At the lower end of each high-voltage bushing, under oil, a nut on the stem pulls against the porcelain. We want a part between the two that spreads this pull and keeps the stem central.

The porcelain's end is 70 mm across, but flat only out to 54 mm because its edge is rounded. Its bore is 26 mm and may be 3% out, plus 0.2 mm of glaze a side. A keyway 8 mm wide crosses the whole end; oil enters the bore through it and must go on doing so. In the keyway lies a 5 mm pin through the stem, with its axis 7 mm inside the end face.

The stem is 12.7 mm across, with an M12 thread below. The nut has a washer 24 mm across. Its pull is steady: it squeezes a rubber seal at the bushing's top. The stem is live at 10 kV. The oil reaches 80 °C on average and is hotter here, just under the cover: allow 100 °C. With three bushings a transformer, we need 900 a year.

Porcelain dislikes hard, uneven contact, so the part is phenolic laminate: it gives a little on a fired face, withstands hot oil and adds no live metal near the cover. Disc, spigot and bore share one axis, so it is turned, drilled and parted from rod.

The disc is 50 mm across and 5 mm thick. That keeps it on the flat part of the porcelain, which ends at 54 mm, and spreads the pull well beyond the 24 mm washer. The keyway stays open for 10 mm at each side of it, so oil still flows in.

The spigot is 24 mm across. A bore fired 3% small and glazed measures 26 x 0.97 - 0.4 = 24.8 mm, so it still enters. It is 4 mm long; the pin's lower side is at 7 - 2.5 = 4.5 mm, so a 5 mm spigot would hit it. The 13 mm bore leaves 0.3 mm of play on the stem's 12.7 mm shank.

CAD program (CadQuery, mm):

```python
"""HV tail disc. Its spigot centres the stem in the porcelain.

Drawn upside down: z = 0 is the porcelain's end face, and +z points down, away from it.
"""

import cadquery as cq

EDGE = 0.5  # chamfer on turned edges
HV_DISC_D, HV_DISC_T, HV_DISC_BORE, HV_DISC_SPIGOT, HV_DISC_SPIGOT_D = 50, 5, 13, 4, 24

spigot = (
    cq.Workplane("XY")
    .circle(HV_DISC_SPIGOT_D / 2)
    .extrude(-HV_DISC_SPIGOT)
    .faces("<Z")
    .edges()
    .chamfer(1)
)

result = (
    cq.Workplane("XY")
    .circle(HV_DISC_D / 2)
    .extrude(HV_DISC_T)
    .edges("%CIRCLE")
    .chamfer(EDGE)
    .union(spigot)
    .faces(">Z")
    .workplane()
    .hole(HV_DISC_BORE)
)
```
